- The part is the turning top of a flat outrunner motor. It joins magnet ring, shaft and propeller.
- Datum: the motor's seat, z = 0, on its axis.
- Magnet ring: 83 mm outside, 80 mm bore, top face at z = 18. Its magnets fill the bore in to 38 mm radius, up to z = 16.
- Windings and motor base stand still and reach z = 18.5.
- Shaft: 8 mm, with a 10 mm head that rests on the bell at z = 27. A 10.4 mm washer touches the bell's underside at z = 19.5.
- Propeller: a 32 mm hub seated at z = 27, held by two M3 screws on a 20 mm circle, whose points reach z = 20.
- Loads: 42 N thrust, 1.2 N m peak torque, up to 4,200 rpm.
- The windings are cooled by air through the motor.
- 160 a year, used outdoors.

Concentricity matters most: the ring's seat and the shaft's bore must share one axis at 4,200 rpm. I turn the bell from 6061 and cut both in one chucking, then the crown in a second.

A spigot of just under 80 mm enters the ring from above and stops at z = 16.5, clear of the magnets. The underside lies at z = 19.5, 1 mm above the windings. A 32 mm hub rises to z = 27 and gives the shaft 7 mm of bonded length under a 0.5 mm chamfer, and the propeller screws 7 mm of thread.

Thrust passes from the hub straight to the shaft's head, so the web carries little more than torque. It is milled open into six spokes, 7 mm wide, between 19 and 36 mm radius, which lets the air through. Each takes 1.2 N m / 36 mm / 6 = 5.6 N at its outer end, and bends at under 7 MPa.

The part in CadQuery (millimetres):

```python
"""Motor bell."""

import cadquery as cq

BOND_GAP = 0.02  # on the diameter, for retaining compound
RUNNING_FIT = 0.04  # comes off the spigot's diameter
BEARING_BORE = 8
BELL_D, BELL_RIM_Z = 83, 18
RING_BORE = 80
BELL_SPIGOT_Z, BELL_INSIDE_Z, BELL_INSIDE_D = 16.5, 19.5, 77
BELL_EDGE_Z, BELL_CROWN_Z, BELL_HUB_D, BELL_TOP = 21, 22.5, 32, 27
SPOKES, SPOKE_W, BELL_WINDOW = 6, 7, (19, 36)
PROP_PCD = 20  # two M3
PROP_HOLES = [(-PROP_PCD / 2, 0), (PROP_PCD / 2, 0)]

spigot, bore = (RING_BORE - RUNNING_FIT) / 2, (BEARING_BORE + BOND_GAP) / 2
bell = (
    cq.Workplane("XZ")
    .polyline([
        (bore, BELL_INSIDE_Z), (BELL_INSIDE_D / 2, BELL_INSIDE_Z), (BELL_INSIDE_D / 2, BELL_SPIGOT_Z),
        (spigot - 0.3, BELL_SPIGOT_Z), (spigot, BELL_SPIGOT_Z + 0.3), (spigot, BELL_RIM_Z),
        (BELL_D / 2, BELL_RIM_Z), (BELL_D / 2, BELL_EDGE_Z - 0.5), (BELL_D / 2 - 0.5, BELL_EDGE_Z),
        (BELL_HUB_D / 2, BELL_CROWN_Z), (BELL_HUB_D / 2, BELL_TOP - 0.4),
        (BELL_HUB_D / 2 - 0.4, BELL_TOP), (bore + 0.5, BELL_TOP), (bore, BELL_TOP - 0.5),
    ])
    .close()
    .revolve(360, (0, 0), (0, 1))
)

spokes = (
    cq.Workplane("XY", origin=(0, 0, BELL_RIM_Z))
    .polarArray(0, 0, 360, SPOKES)
    .box(BELL_D, SPOKE_W, BELL_TOP, centered=(False, True, False))
)
windows = (
    cq.Workplane("XY", origin=(0, 0, BELL_RIM_Z))
    .circle(BELL_WINDOW[1])
    .circle(BELL_WINDOW[0])
    .extrude(BELL_TOP)
    .cut(spokes)
    .edges("|Z")
    .fillet(3.5)
)

result = (
    bell.cut(windows)
    .faces(">Z")
    .workplane(origin=(0, 0, BELL_TOP))
    .pushPoints(PROP_HOLES)
    .hole(3)
)
```
